An outer-rotor motor needs a light floor that joins its magnet ring to the shaft. Heights run forward from the floor's rear face.

- Shaft: 10.02 mm seat from 2 to 12 mm, with a collar in front, a 1 mm circlip behind, and a round-ended 3 x 3 x 8 key standing 1.2 mm out of the seat.
- Steel ring to be bonded on: 85.1 mm bore, 88 mm outside, rear end at 1.5 mm.
- Magnets: 42, each 5.2 mm wide, evenly spaced, standing at 5 mm against the ring's bore.
- Stator: 81 mm across; its winding ends at 3 mm, its sleeve at 4 mm, both outside 58 mm diameter.
- In front, within the sleeve: a fixed support, 39 to 45 mm in diameter, ends at 5 mm. The gearbox's carrier, which turns at a ninth of the speed, ends at 8 mm; only its 24 mm bore is free for the hub.
- Behind: a fixed hub of 21 mm ends level with the rear face.
- Torque 5.9 Nm at peak, 981 rpm at rated load. The rotor is balanced after assembly.
- Quantity: 1,000 a year.

The floor has about 3 mm of height under the winding, so it is a 2 mm plate with a raised rim and hub. It is turned from 7075, with the ring's seat and the bore in one chucking so that the magnets run true.

The hub is 16 mm across and 10 mm long. At peak the key presses on its keyway with 5.9 / 0.005 = 1,180 N over about 6 mm², or 200 MPa, which 7075 bears. A 23 mm recess below makes room for the circlip over the fixed hub; a 27 mm boss above restores the thickness there.

Six windows save mass and leave spokes of 5 x 2 mm. Even as cantilevers they see only 26 N x 23 mm / 8.3 mm³ = 72 MPa.

The ring sits on an 85.06 mm seat and an 88 mm lip. On the rim, 42 milled slots of 5.3 mm leave fingers 1.5 mm high, which space the magnets while their glue cures.

The model, in CadQuery:

```python
"""Rotor disc."""

import math
import cadquery as cq

EDGE = 0.5
LEAD = 0.3
SLIP = 0.04
POLES = 42
STATOR_D = 81
SHEET_T, SHEETS = 0.35, 40
STACK_L, STACK_TOP = SHEET_T * SHEETS, 43.5
STACK_Z = STACK_TOP - STACK_L
AIR_GAP, MAGNET_T, MAGNET_W, GLUE_LINE, YOKE_T, YOKE_SEAT = 0.4, 1.6, 5.2, 0.05, 1.45, 3.5
FINGER_H, MAGNET_PLAY = 1.5, 0.1  # the disc's fingers space the magnets
YOKE_BORE = STATOR_D + 2 * (AIR_GAP + MAGNET_T + GLUE_LINE)
ROTOR_D = YOKE_BORE + 2 * YOKE_T
DISC_Z, DISC_T, DISC_RIM_ID, DISC_RECESS_D, DISC_BOSS_D = 24.5, 2, 82, 23, 27
HUB_D, HUB_Z, HUB_L = 16, DISC_Z + DISC_T, 10
SPOKES, SPOKE_W, WINDOW_ID, WINDOW_OD, WINDOW_R = 6, 5, 30, 76, 3.5
SEAT_D = 10
KEY_W = 3
KEY_HUB_DEPTH = 1.4


def polar(r, angle):
    return r * math.cos(math.radians(angle)), r * math.sin(math.radians(angle))


def sector(inner_d, outer_d, count, rib_w, corner_r, depth):
    """One of count openings between ribs; it lies about +x."""
    inner_angle = 180 / count - math.degrees(math.asin(rib_w / inner_d))
    outer_angle = 180 / count - math.degrees(math.asin(rib_w / outer_d))
    return (
        cq.Workplane("XY")
        .moveTo(*polar(inner_d / 2, -inner_angle))
        .lineTo(*polar(outer_d / 2, -outer_angle))
        .threePointArc((outer_d / 2, 0), polar(outer_d / 2, outer_angle))
        .lineTo(*polar(inner_d / 2, inner_angle))
        .threePointArc((inner_d / 2, 0), polar(inner_d / 2, -inner_angle))
        .close()
        .extrude(depth)
        .edges("|Z")
        .fillet(corner_r)
    )


DISC_RIM_TOP, HUB_FROM, HUB_TO = STACK_Z - DISC_Z, HUB_Z - DISC_Z, HUB_Z + HUB_L - DISC_Z
DISC_SEAT_D, FINGER_TOP, DISC_LIP, DISC_BOSS_TOP = YOKE_BORE - SLIP, DISC_RIM_TOP + FINGER_H, DISC_RIM_TOP - YOKE_SEAT, HUB_FROM + DISC_T
DISC_RIM = [
    (DISC_SEAT_D / 2 - LEAD, FINGER_TOP),
    (DISC_SEAT_D / 2, FINGER_TOP - LEAD),
    (DISC_SEAT_D / 2, DISC_LIP),
    (ROTOR_D / 2, DISC_LIP),
]
DISC_EDGE = [(ROTOR_D / 2, EDGE), (ROTOR_D / 2 - EDGE, 0)]
DISC_RECESS = [(DISC_RECESS_D / 2 + LEAD, 0), (DISC_RECESS_D / 2, LEAD), (DISC_RECESS_D / 2, HUB_FROM)]
DISC_BORE = [(SEAT_D / 2, HUB_FROM), (SEAT_D / 2, HUB_TO - EDGE), (SEAT_D / 2 + EDGE, HUB_TO)]

# The finished rotor is balanced by drilling this disc's rim; the drillings differ from unit to unit and aren't drawn
dish = [
    (HUB_D / 2 - LEAD, HUB_TO),
    (HUB_D / 2, HUB_TO - LEAD),
    (HUB_D / 2, DISC_BOSS_TOP),
    (DISC_BOSS_D / 2, DISC_BOSS_TOP),
    (DISC_BOSS_D / 2, DISC_T),
    (DISC_RIM_ID / 2, DISC_T),
    (DISC_RIM_ID / 2, FINGER_TOP),
]
disc = (
    cq.Workplane("XZ")
    .polyline([*dish, *DISC_RIM, *DISC_EDGE, *DISC_RECESS, *DISC_BORE])
    .close()
    .revolve(360, (0, 0, 0), (0, 1, 0))
)

window = sector(WINDOW_ID, WINDOW_OD, SPOKES, SPOKE_W, WINDOW_R, DISC_T)
windows = cq.Workplane("XY").polarArray(0, 0, 360, SPOKES).eachpoint(window.val())

# Magnet slots, each between two fingers
slots = (
    cq.Workplane("XY", origin=(0, 0, DISC_RIM_TOP))
    .polarArray((DISC_RIM_ID + YOKE_BORE) / 4, 0, 360, POLES)
    .slot2D(2 * MAGNET_T + MAGNET_W + MAGNET_PLAY, MAGNET_W + MAGNET_PLAY)
    .extrude(FINGER_H)
)

keyway = cq.Workplane("XY", origin=(0, 0, HUB_FROM)).box(
    SEAT_D / 2 + KEY_HUB_DEPTH, KEY_W, HUB_L, centered=(False, True, False)
)

result = disc.cut(windows).cut(slots).cut(keyway)
```
